In a filter press, an air cylinder's sled moves the lower plate shuttle. We need the cross piece that joins the shuttle's two sides and takes the sled's push, without passing any side or lifting force between sled and shuttle.

Datum: centre of the sled's top face; x across, y along the travel.

- Four screw heads stand on the sled at x ±8, y ±15 mm. They are 5.5 mm in diameter and 3 mm high.
- The shuttle's sides offer flat seats 0.8 mm above the sled, from x ±55 to walls at x ±64 mm. M3 threads are at x ±59.5, y ±8 mm.
- A fixed waste tray passes overhead at 6 mm.

The push is 32 N, in either direction. Drips of water, reagent and 70% ethanol can reach it. We need 40 a year.

The sled has to push the shuttle along y and leave it free in every other direction. A flat strap lying between the four screw heads does that: the heads bear on its long edges, and it can still slide across or rise.

The heads leave 30 - 5.5 = 24.5 mm between them. I make the strap 24.2 mm wide, so the play is 0.3 mm. At 2 mm thick it lies from 0.8 to 2.8 mm above the sled, within the 3 mm height of the heads.

It is laser-cut from 304 stainless sheet, which stands the drips without a coating, and then tumbled. The push bends it in its own plane, where it is stiff: 32 N x 119 mm / 4 = 950 N mm over 195 mm³, or 5 MPa.

The length of 127 mm leaves 0.5 mm to each wall. Four 3.4 mm holes take M3 button screws, whose low heads pass under the tray.

CAD program (CadQuery, mm):

```python
"""Tie. z = 0 is its underside, 0.8 mm above the sled's top face; x and y are as in the brief."""

import cadquery as cq

CLEAR = {2.5: 2.9, 3: 3.4, 4: 4.5, 6: 6.6, 8: 9, 10: 10.2, 14: 14.2, 16: 16.3}
STRAP = 2
SLED_SCREW = (8, 15)
PEG_D = 5.5
PEG_PLAY = 0.3
YOKE_W = 2 * SLED_SCREW[1] - PEG_D - PEG_PLAY
TIE_SCREW = 59.5
STRAP_SCREW = 8

result = (
    cq.Workplane("XY")
    .box(127, YOKE_W, STRAP, centered=(True, True, False))
    .edges("|Z")
    .fillet(2)
    .faces(">Z")
    .workplane(origin=(0, 0, STRAP))
    .rect(2 * TIE_SCREW, 2 * STRAP_SCREW, forConstruction=True)
    .vertices()
    .hole(CLEAR[3])
)
```
